- Closes the belt drive behind a welding robot's forearm axis; 400 a year.
- Datum: forearm axis, and the housing's flat rear face as height 0. The motor's axis lies at (−113, −17).
- The face is bounded by circles of 78 mm radius round the forearm axis and 58 mm round the motor's, joined by tangents.
- M5 threads: radius 67 round the forearm axis at 45°, 100°, −40° and −90°; radius 45 round the motor's at 95°, 180° and 270°.
- Pulleys reach height 20, and the screw heads under the cover 25.2. A flat shield at heights 21 to 23 parts the belt from the leads.
- A 60 mm tube turns on the forearm axis and ends at height 56. A 60 × 72 × 6 lip seal runs on it.
- Four flat leads, 1.6 mm thick, lie two wide and two deep and roll round the tube in a loop at heights 23 to 41. They need a bend radius of at least 12 mm and must not stray toward the motor.
- Spatter and splash, IP54.

The cover is a deep shell with a seal seat and a guide inside, which suits a sand casting in A356. At 400 a year a pattern is affordable and a die isn't.

It stands 52 mm high with 5 mm walls and 1.2° of draft. That clears the leads at 41 mm and leaves the last 6 mm for the lip seal's 72 mm seat. A boss under the roof backs the seat.

A rib hangs from the roof on the motor's side, over 170°, where the cover widens and the leads could stray. Its inner radius is 59.5 mm. With the tube's 30 mm that leaves 29.5 mm for the loop, so the leads bend at 12 to 14 mm.

Seven bosses take M5 screws, on seats 12 mm below the top. Rim, seal seat and screw holes are machined; the rest stays as cast.

The part in build123d (millimetres):

```python
"""Belt cover. The forearm axis is X, and places across it are (y, z).

The housing's rear face, height 0 in the brief, lies at x = -102; height grows with x.
"""

import math
from collections import namedtuple
from functools import cache
from build123d import *

STOCK = 2.5                             # on faces that are machined
DRAFT = 1.2
PITCH = {3: 0.5, 4: 0.7, 5: 0.8, 6: 1, 8: 1.25, 10: 1.5, 12: 1.75, 20: 2.5}
CLEAR = {3: 3.4, 4: 4.5, 5: 5.5, 6: 6.6, 8: 9, 10: 11, 12: 13.5}


def disc(d, a=0, b=0):
    return [(a, b, d / 2)]


def corners(*points):
    """The outline of a polygon whose corners (a, b, radius) are rounded."""
    points = [(*p, 0)[:3] for p in points]
    if sum(p[0] * q[1] - q[0] * p[1] for p, q in zip(points, points[1:] + points[:1])) < 0:
        points.reverse()
    circles = []
    for before, (a, b, r), after in zip(points[-1:] + points, points, points[1:] + points[:1]):
        back, ahead = (Vector(p[0] - a, p[1] - b).normalized() for p in (before, after))
        turn = ahead.cross(back).Z
        centre = Vector(a, b) + (back + ahead) * (r / abs(turn) if r else 0)
        circles.append((centre.X, centre.Y, math.copysign(r, turn) if r else 0))
    return circles


def grown(circles, by):
    return [(a, b, r + by) for a, b, r in circles]


def ring(pcd, count, start=0, a=0, b=0):
    turns = [math.radians(start + 360 * k / count) for k in range(count)]
    return [(a + pcd / 2 * math.cos(t), b + pcd / 2 * math.sin(t)) for t in turns]


def polar(r, angle, a=0, b=0):
    return ring(2 * r, 1, angle, a, b)[0]


def bends(circles):
    """Each circle of an outline with the angles at which the outline meets and leaves it."""
    leave = [math.atan2(q[1] - p[1], q[0] - p[0]) - math.acos((p[2] - q[2]) / math.dist(p[:2], q[:2]))
             for p, q in zip(circles, circles[1:] + circles[:1])]
    return [(a, b, r, t0, t0 + ((t1 - t0) % math.tau if r >= 0 else -((t0 - t1) % math.tau)))
            for (a, b, r), t0, t1 in zip(circles, leave[-1:] + leave, leave)]


def sketch(circles):
    if len(circles) == 1:
        return Face(Wire.make_circle(circles[0][2], Plane(circles[0][:2])))
    arcs = [[Vector(a + r * math.cos(t), b + r * math.sin(t)) for t in (t0, (t0 + t1) / 2, t1)] for a, b, r, t0, t1 in bends(circles)]
    edges = []
    for arc, following in zip(arcs, arcs[1:] + arcs[:1]):
        if (arc[0] - arc[1]).length > 1e-5:
            edges.append(Edge.make_three_point_arc(*arc))
        if (arc[2] - following[0]).length > 1e-5:
            edges.append(Edge.make_line(arc[2], following[0]))
    return Face(Wire(edges))


def spot(axis, level, a=0, b=0):
    return Vector({"X": (level, a, b), "Y": (a, level, b), "Z": (a, b, level)}[axis[-1]])


def sign(side):
    return -1 if side[0] == "-" else 1


def facing(side, level, a=0, b=0):
    """The place at that spot whose z points to the side named, such as "-Y"."""
    return Location(Plane(spot(side, level, a, b), x_dir=spot(side, 0, 1, 0), z_dir=spot(side, sign(side))))


def pad(axis, circles, start, end, draft=0, mode=Mode.ADD, edge=0):
    """Extrudes an outline from one level to another; it narrows by the draft, and its far edge may be rounded."""
    along = spot(axis, math.copysign(1, end - start))
    face = Pos(spot(axis, start)) * ({"X": Plane.YZ, "Y": Plane.XZ, "Z": Plane.XY}[axis] * sketch(circles))
    with BuildPart() as feature:
        extrude(face if face.normal_at().dot(along) > 0 else -face, abs(end - start), taper=draft)
        if edge:
            fillet(feature.faces().sort_by(Axis((0, 0, 0), along))[-1].edges(), edge)
    return feature.part if mode == Mode.PRIVATE else add(feature.part, mode=mode)


def cut(axis, circles, start, end, draft=0, edge=0):
    pad(axis, circles, start, end, draft, Mode.SUBTRACT, edge)


def spun(axis, profile, a=0, b=0, mode=Mode.ADD):
    """Revolves a profile of corners (diameter, level[, rounding]) about an axis through (a, b)."""
    place = facing("+" + axis, 0, a, b)
    section = place * (Plane.XZ * sketch(corners(*[(d / 2, *rest) for d, *rest in profile])))
    return revolve(section, Axis(place.position, spot(axis, 1)), mode=mode)


def tube(bore, d, start, end):
    return [(bore, start), (d, start), (d, end), (bore, end)]


def pierce(axis, d, spots, start, end):
    add([Solid.make_cylinder(d / 2, abs(end - start), Plane(spot(axis, min(start, end), *s), z_dir=spot(axis, 1))) for s in spots], mode=Mode.SUBTRACT)


Facing = namedtuple("Facing", "name side level outline high", defaults=[6])                     # an open face
Pocket = namedtuple("Pocket", "name side top floor outline band tool", defaults=[None, 18])     # band: the width of metal inside its wall
Seat = namedtuple("Seat", "name side top floor d at band lead", defaults=[(0, 0), 5, 0.8])      # a round H7 seat with its lead-in
LeadIn = namedtuple("LeadIn", "name side top d at lead", defaults=[(0, 0), 0.8])                # of a seat that is bored from its other end
InLine = namedtuple("InLine", "name side top floor d at", defaults=[(0, 0)])                    # a roughed bore, finished H7 in one set-up with its mate
Spigot = namedtuple("Spigot", "name side top floor d around")                                   # stands on the axis; around: the diameter that is cleared
Drilled = namedtuple("Drilled", "name side top d depth spots")
Sunk = namedtuple("Sunk", "name side top d depth spots")                                        # flat bottom
Reamed = namedtuple("Reamed", "name side top d depth spots")
Tapped = namedtuple("Tapped", "name side top d depth spots pitch", defaults=[None])
Plunged = namedtuple("Plunged", "name side top d depth spots")                                  # by an end mill, open to one side
POINT = math.tan(math.radians(20)) / 2      # height of a 140 degree drill point, in diameters


def pilot(hole):
    """Diameter and full depth of the drill that goes first."""
    if isinstance(hole, Tapped):
        pitch = hole.pitch or PITCH[hole.d]
        return round(hole.d - pitch + 0.04, 1), hole.depth + round(3 * pitch, 1)
    return (hole.d - 0.25, hole.depth + 1) if isinstance(hole, Reamed) else (hole.d, hole.depth)


def machine(cuts):
    """Takes a list of machined features off the piece that is being built."""
    for c in cuts:
        axis, out = c.side[1], sign(c.side)
        if isinstance(c, Facing):
            cut(axis, c.outline, c.level, c.level + out * c.high)
        elif isinstance(c, Pocket):
            cut(axis, c.outline, c.floor, c.top + out * 0.5)
        elif isinstance(c, InLine):
            pierce(axis, c.d, [c.at], c.floor, c.top + out * 0.5)
        elif isinstance(c, Spigot):
            spun(axis, tube(c.d, c.around, c.floor, c.top + out * 0.5), mode=Mode.SUBTRACT)
        elif isinstance(c, LeadIn):
            spun(axis, [(0, c.top - out * (c.lead + 0.5)), (c.d - 1, c.top - out * (c.lead + 0.5)),
                        (c.d + 2 * c.lead + 1, c.top + out * 0.5), (0, c.top + out * 0.5)], *c.at, mode=Mode.SUBTRACT)
        elif isinstance(c, Seat):
            mouth = [(c.d, c.top - out * c.lead), (c.d + 2 * c.lead + 1, c.top + out * 0.5)] if c.lead else [(c.d, c.top + out * 0.5)]
            spun(axis, [(0, c.floor), (c.d, c.floor), *mouth, (0, c.top + out * 0.5)], *c.at, mode=Mode.SUBTRACT)
        else:
            d, depth = pilot(c)
            point = 0 if isinstance(c, (Sunk, Plunged)) else d * POINT
            steps = [(c.d, -c.depth), (d, -c.depth)] if d < c.d else []
            with BuildPart() as drill:
                spun("Z", [(0, 0.5), (c.d, 0.5), *steps, (d, -depth), (0, -depth - point)])
            with Locations([facing(c.side, c.top, *s) for s in c.spots]):
                add(drill.part, mode=Mode.SUBTRACT)


BARREL = 156
BARREL_REAR = -102
MOTOR_4_AT = (-113, -17)
EAR = [(0, 0, BARREL / 2), (*MOTOR_4_AT, 58)]
BELT_COVER_REAR = -50
BELT_COVER_SCREWS = [*[polar(67, t) for t in (45, 100, -40, -90)], *[polar(45, t, *MOTOR_4_AT) for t in (95, 180, 270)]]
SPACER = 20
LOOP_R = 59.5
SHIELD_X = BARREL_REAR + 1 + SPACER
BELT_COVER_SEAT_X = BARREL_REAR + 40
GUIDE = 60
GUIDE_SEAL = (60, 72, 6)
BELT_COVER_CUTS = [
    Facing("rim", "-X", BARREL_REAR, grown(EAR, 2)),
    Seat("seat of the lip seal", "+X", BELT_COVER_REAR, BELT_COVER_REAR - GUIDE_SEAL[2], GUIDE_SEAL[1], band=6, lead=0.5),
    Sunk("screw heads", "+X", BELT_COVER_REAR, 9.5, BELT_COVER_REAR - BELT_COVER_SEAT_X, BELT_COVER_SCREWS),
    Drilled("cover screws", "+X", BELT_COVER_SEAT_X, CLEAR[5], 42, BELT_COVER_SCREWS),
]


def cover_shell(axis, outline, rim, top, wall, edge, screws, boss, draft=2):
    """A cover that is open at its rim, with a boss for each screw."""
    out = math.copysign(1, top - rim)
    with BuildPart() as room:
        pad(axis, grown(outline, -wall), rim - out * (STOCK + 1), top - out * wall, draft, edge=max(edge - wall, 2))
        for at in screws:
            at_wall, radius = sketch(grown(outline, 2)).outer_wire().closest_points(at)[0], boss / 2 + 0.03 * abs(top - rim)
            cut(axis, [(*at, radius), (at_wall.X, at_wall.Y, radius + 2)], top, rim - out * (STOCK + 2), 1.5)
    pad(axis, outline, rim - out * STOCK, top, draft, edge=edge)
    return room.part


@cache
def belt_cover_casting():
    with BuildPart() as rib:                                    # guides the loop of the wrist leads
        spun("X", [(2 * LOOP_R, BELT_COVER_REAR - 4), (2 * LOOP_R + 1, SHIELD_X + 3),
                   (2 * LOOP_R + 9, SHIELD_X + 3), (2 * LOOP_R + 10, BELT_COVER_REAR - 4)])
        pad("X", corners((0, 0), polar(80, 100), (-80, 80), (-80, -80), polar(80, -90)), BARREL_REAR, BELT_COVER_REAR, mode=Mode.INTERSECT)
    with BuildPart() as cover:
        add(cover_shell("X", EAR, BARREL_REAR, BELT_COVER_REAR, 5, 9, BELT_COVER_SCREWS, 13, DRAFT), mode=Mode.SUBTRACT)
        add(rib.part)
        pad("X", disc(82), BELT_COVER_REAR - 4, BELT_COVER_REAR - 8, 5)
        cut("X", disc(GUIDE + 5), BELT_COVER_REAR - 9, BELT_COVER_REAR + 1, 2)
    return cover.part


casting = belt_cover_casting()
cuts = BELT_COVER_CUTS

with BuildPart() as piece:
    add(casting)
    machine(cuts)

result = piece.part
```
